- Covers the lower end of a powder-coated door with a dark panel for the maker's name and ratings.
- Datum: centre of the door's face, y up.
- The flat field is 173 mm wide. Its lower edge is an arc of about R555 with its lowest point at y = −141, and its lower corners have about 7.6 mm radius. Beyond that the door's edge rounds away.
- A raised ridge closes the field at the top; its lower flank meets the face at y = −87.5.
- Outdoors: sun, rain and wiping. No load.
- No holes may be made in the door, which is a sealed housing.
- 150 a year.

With no holes allowed, the plate has to stick on, so it should be thin and bend slightly with the coated face. Self-adhesive polycarbonate film, 0.5 mm thick, does this and stands wiping. It must be a UV-stabilised outdoor grade, because plain polycarbonate yellows and turns brittle in the sun.

The outline follows the field about half a millimetre inside its edge: 172 mm wide, lowest point at y = −140.5, lower corners 7 mm. All of the adhesive then lies on flat metal, and no edge stands over the door's rounding where a finger or water could lift it.

The top edge is straight, at y = −89. That leaves about 1.5 mm to the ridge, enough to lay the film by hand without riding up on it.

A laser cuts the shape from sheet, so 150 a year need no cutting die.

CAD program (build123d, mm):

```python
"""Name plate."""

from build123d import *

BOX_W, BOX_H, BOX_CROWN_R, BOX_CORNER_R = 182, 291, 560, 12
NAME_PLATE_TOP = -89
NAME_PLATE_INSET = 5
NAME_PLATE_T = 0.5


def barrel(out=0):
    """The door's outline at its back, with crowned top and bottom, grown by out. From there the door tapers to its face."""
    with BuildSketch() as outline:
        Rectangle(BOX_W + 2 * out, 2 * BOX_H)
        for side in (1, -1):
            with Locations((0, side * (BOX_H / 2 - BOX_CROWN_R))):
                Circle(BOX_CROWN_R + out, mode=Mode.INTERSECT)
        fillet(outline.vertices(), BOX_CORNER_R + out)
    return outline.sketch


def name_plate_outline():
    with BuildSketch() as outline:
        add(barrel(-NAME_PLATE_INSET))
        with Locations((0, NAME_PLATE_TOP)):
            Rectangle(BOX_W, BOX_H, align=(Align.CENTER, Align.MIN), mode=Mode.SUBTRACT)
    return outline.sketch


outline = name_plate_outline()
t = NAME_PLATE_T

with BuildPart() as sheet:
    extrude(outline, amount=t, dir=(0, 0, 1))

result = sheet.part
```
